The lifting arm of a crawler swings on a fixed 20 mm pin between two chassis walls. We need the hub that joins the arm's plates and houses its bushes. Distances are from the mid-plane, the same on both sides.

- Chassis walls: inner faces at 63.
- Bronze bushes: 25 outside, pressed in 28 deep, with a flange 36 across and 2.5 thick that runs against the wall with 0.5 play.
- Crank plates, 10 thick, centred at 21, with rounded ends of radius 32. They take the lift cylinder's 20 kN.
- Boom plates, 8 thick, centred at 48.
- All four plates are bored to suit the hub and welded to it.
- The bushes are greased through one M6 nipple.

Slow swinging through 52 degrees, in water and grit; 20 a year.

Wall, play and flange fix the length: 63 - 0.5 - 2.5 = 60 each side, so the tube is 120 long. The bushes fix the bore at 25.

The outside is mine to choose. The cranks push at 21 from the middle and the bushes carry at about 46, so each half sees 10 kN × 25 mm = 250 N m. A 40 mm tube has a section modulus of 5,320 mm³, which gives 47 MPa. The nipple's hole lies where this moment is full, and can treble the stress at its edge to about 140 MPa; S355 in this size yields at 345. The tube's 7.5 mm wall also holds the nipple's thread, and the cranks keep 12 mm of steel round it.

It is turned from S355, which welds to the plates. Heat from four plates would pull a finished bore out of round, so the bore is turned to 24.5 and reamed through to the 25 drawn here once the boom is welded; then both bushes line up. The nipple's hole is at the middle and feeds the space between the bushes, so grease works outward through both. The bore's ends are chamfered to start the bushes.

The part in CadQuery (millimetres):

```python
"""Shoulder tube."""

import cadquery as cq

WALL_Y = 63
TUBE_D = 40
BUSH_D = 25
BUSH_FLANGE = (36, 2.5)
END_PLAY = 0.5

half = WALL_Y - END_PLAY - BUSH_FLANGE[1]

end = [(TUBE_D, half - 1), (TUBE_D - 2, half), (BUSH_D + 1, half), (BUSH_D, half - 0.5)]
corners = [(d, -z) for d, z in reversed(end)] + end

tube = (
    cq.Workplane("XZ")
    .polyline([(d / 2, z) for d, z in corners])
    .close()
    .revolve(360, (0, 0), (0, 1))
)
tube = tube.cut(cq.Workplane("YZ").circle(3).extrude(TUBE_D))  # for the grease nipple

result = tube
```
